A mulcher's track frame is an S355 plate, 8 mm thick and about 160 mm high, and this part stiffens it against sideways bending. The track squeezes the frame lengthwise with up to 6.5 kN, along a line 90 mm outside the plate's outer face. Measure from the pivot hub's axis and that outer face. The hub is 85 mm in diameter and stands out 94 mm. A tension lug, 12 mm thick, begins 205 mm behind the axis, reaches 84 mm out and ends 42.5 mm above the axis. From 150 mm ahead of the axis the plate steps outward at 45 degrees, over 58 mm, with an inside bend radius of 15 mm. More than 61 mm out, the track's guide horns pass 64 mm above the axis. The frames work in mud; 400 parts are needed a year.

The plate alone would bend under 6.5 kN × 94 mm = 611 Nm. With a section modulus of 160 × 8²/6 = 1,707 mm³, that is 358 MPa, past its yield. A flat flange standing out from the plate puts material where the bending is.

I cut it from 6 mm S355 by laser, with no bends. It lies level on top of the lug, just over the hub, and is welded to plate and lug. At 48 mm wide it brings the stress at its outer edge to about 110 MPa. Toward the lug it widens to 84 mm to cover the lug's full reach, with a 40 mm radius where the taper starts. The front end follows the plate's 45 degree step, so the stiffening runs on toward the motor. A 17 mm corner radius clears the bend. The top lies 48.5 mm above the axis, 15 mm under the guide horns.

The model, in build123d:

```python
"""Frame flange. Carries the track's pull, which lies 90 outside the frame plate, from the tension lug over the hub to the motor.

x runs forward, with the hub's axis at x = 480; y runs outward, with the plate's outer face at y = 216; z = 0 is the flange's underside, 42.5 above the axis.
"""

from build123d import *

FRAME_Y = 216
FRAME_KNEE = 630
FLANGE_T = 6
TENSION_Y = 284
TENSION_X = 275


def rounded(corners, r=0):
    """A closed outline through (x, y) or (x, y, radius)."""
    face = Face(Wire.make_polygon([c[:2] for c in corners]))
    for c in corners:
        if radius := c[2] if len(c) > 2 else r:
            face = face.fillet_2d(radius, [face.vertices().sort_by_distance((c[0], c[1], 0))[0]])
    return face if face.normal_at().Z > 0 else -face


def flat(t, corners, r=0):
    with BuildPart() as piece:
        extrude(rounded(corners, r), t)
    return piece.part


width, lug = 48, TENSION_Y + 16

result = flat(FLANGE_T, [(TENSION_X, FRAME_Y), (FRAME_KNEE, FRAME_Y, 17), (FRAME_KNEE + width, FRAME_Y + width, 2), (380, FRAME_Y + width, 40), (305, lug, 10), (TENSION_X, lug, 2)])
```
